A robot arm stands on a bracket on top of a welded steel cabinet frame. The bracket's front screws are held near the frame's front rail. Its rear screws need a cross member of their own, which is this piece. 200 are needed a year.

- It spans between two side rails of 40 x 80 mm steel tube, 80 mm high. Their inner faces are 576 mm apart.
- Its top must be level with the rails' tops.
- Two steel pads, 40 mm wide, lie on it 95 mm to each side of the middle and carry the screws.
- Drawers run below. Nothing may hang lower than 115 mm under the rails' tops.
- Load: up to 0.8 kN at each pad, up or down, when the arm brakes hard. Any give here moves the arm's tip.
- The frame is coated as a whole.

A sawn length of tube does the job: 40 x 80 x 2.5 mm, set with the 80 mm side upright. It matches the rails' height, so its top comes level with them in the welding jig, and it stays 35 mm above the drawers' limit.

It is cut square to 576 mm and butts against both side rails, where it is welded. It needs no holes, because the pads carry the threads.

With 0.8 kN at each pad, 193 mm from the ends, the bending moment is 154 N m. That gives about 14 MPa, and the middle gives way by about 0.06 mm if the ends are counted as free to turn. Stiffness matters more than strength here, and upright the section has plenty of it. S235 welds readily to the rest of the frame.

CAD program (CadQuery, mm):

```python
"""Bearer."""

import cadquery as cq

WIDTH = 660
PANEL_T = 2
RAIL = (40, 80)
FRAME_WALL = 2.5
FRAME_R = 5
FRAME_X = WIDTH / 2 - PANEL_T


def box_tube(section, low, high):
    """A length of rectangular tube along Z."""
    length = high - low
    bore = (
        cq.Workplane("XY", origin=(0, 0, low))
        .rect(section[0] - 2 * FRAME_WALL, section[1] - 2 * FRAME_WALL)
        .extrude(length)
        .edges("|Z")
        .fillet(FRAME_R - FRAME_WALL)
    )
    return (
        cq.Workplane("XY", origin=(0, 0, low))
        .rect(*section)
        .extrude(length)
        .edges("|Z")
        .fillet(FRAME_R)
        .cut(bore)
    )


result = box_tube(RAIL, RAIL[0] - FRAME_X, FRAME_X - RAIL[0])
```
